Each finger of a gripping hand rides on two parallel links, so that it stays parallel as it opens. One link is driven; this is the other, which only guides.

Its two pins are 6 mm, hardened, 68 mm apart. At the hand's end it turns in a slot 24.2 mm wide. At the finger's end it must straddle a tongue 10 mm thick; the finger becomes full width again 8 mm ahead of the pin. The driven link runs 19 mm beside it, pin to pin, and both swing from 33° inward to 23° outward.

A grip of 882 N at the fingertip, 89 mm beyond the pins, pushes along the link with up to 882 × 89 / (19 × cos 33°) = 4.9 kN. Up to 180 N also acts along the pins. The hand gets wet and is washed. Six links a year.

Hardened pins, water and a push of 4.9 kN lead to solid stainless 304, milled.

The link is 24 mm thick, which fills the hand's slot with 0.2 mm of play and makes it stiff against load along the pins. It is 14 mm wide. At 33° the two links close up to 19 × cos 33° = 15.9 mm between centres, so 1.9 mm remain between them.

A slot 10.2 mm wide makes the finger's end a fork and takes the tongue with 0.1 mm a side. It starts 28 mm behind the pin. Each end is rounded to 7 mm about its pin, so at every angle the fork stays 1 mm clear of the finger's shoulder.

Both bores are 6.03 mm and turn on the pins. The fork bears hardest: 4,900 / (6 × 13.8) = 59 MPa.

CAD program (OpenSCAD, mm):

```openscad
// Guide link.

$fn = 96;

FINGER_LINK = 68;
LINK_WIDTH = 14;
LINK_T = 24;
TONGUE_T = 10;

half = LINK_WIDTH / 2;
eps = 0.01;

// The shape that a band round these [x, y, radius] circles shuts in.
module wrap(circles) {
    hull()
        for (c = circles)
            translate([c[0], c[1]])
                circle(c[2]);
}

module link() {
    difference() {
        linear_extrude(LINK_T, center = true)
            wrap([[0, 0, half], [0, FINGER_LINK, half]]);

        // Slot for the tongue
        translate([-half - eps, FINGER_LINK - 28, -TONGUE_T / 2 - 0.1])
            cube([LINK_WIDTH + 2 * eps, 28 + half + eps, TONGUE_T + 0.2]);

        // Pin holes
        for (y = [0, FINGER_LINK])
            translate([0, y, 0])
                cylinder(d = 6.03, h = LINK_T + 2 * eps, center = true);
    }
}

link();
```
